Inside a loader's ram housing, three 3.5 mm sensor leads on one side and a 4 mm grease hose on the other must cross behind a moving guide rail. If they sag, the rail rubs them through.

What is needed on each side:
- a guarded crossing, square to the rail, on the steel side plate;
- the rail is 28 wide, and its top runs 19 above the plate's seat; keep at least 3 clear of it;
- the seat is at least 60 wide across the rail, and grease elbows leave 147 free along it;
- leads and hose are threaded through once the crossing is fixed, and have no sharp edge to chafe on;
- oily surroundings, no load beyond the lines' own weight;
- 240 a year.

A bridge with an open underside suits this: its channel is milled from one side, and the lines are pushed through between bridge and plate. It is 6061 flat bar, sawn, milled, tumbled to break the edges and anodised.

The height comes first. There are 19 mm between plate and rail, and the bridge takes 14 mm, which leaves 5 mm. Its roof is 2 mm, so the way inside is 12 mm high. At 24 mm wide it takes three leads side by side, 10.5 mm, with room to spare.

Across the rail it is 40 mm long, so it covers the 28 mm rail by 6 mm on each side. Along the rail it is 50 mm. That leaves a 13 mm foot on each side of the way, wide enough for an M4 screw with its 8 mm counterbore. The heads are sunk because the rail passes right over them.

The model, in CadQuery:

```python
"""Duct."""

import cadquery as cq


def grid(us, vs):
    return [(u, v) for u in us for v in vs]


def both(half, middle=0):
    return [middle - half, middle + half]


CLEAR = {4: 4.5}  # ISO 273
COUNTERBORE = {4: (8, 4.5)}  # for ISO 4762: across, deep
DUCT_L = 40
DUCT_W = 50
DUCT_H = 14
DUCT_WAY = 24
DUCT_ROOF = 2
DUCT_HOLES = grid([0], both(18.5))
UP = (True, True, False)


def make_duct():
    """A bridge on a side plate, which keeps leads or a hose off the rail that runs past."""
    way = cq.Workplane("XY").box(DUCT_L, DUCT_WAY, DUCT_H - DUCT_ROOF, centered=UP)
    return (
        cq.Workplane("XY")
        .box(DUCT_L, DUCT_W, DUCT_H, centered=UP)
        .cut(way)
        .faces(">Z")
        .workplane(origin=(0, 0, DUCT_H))
        .pushPoints(DUCT_HOLES)
        .cboreHole(CLEAR[4], *COUNTERBORE[4])
    )


result = make_duct()
```
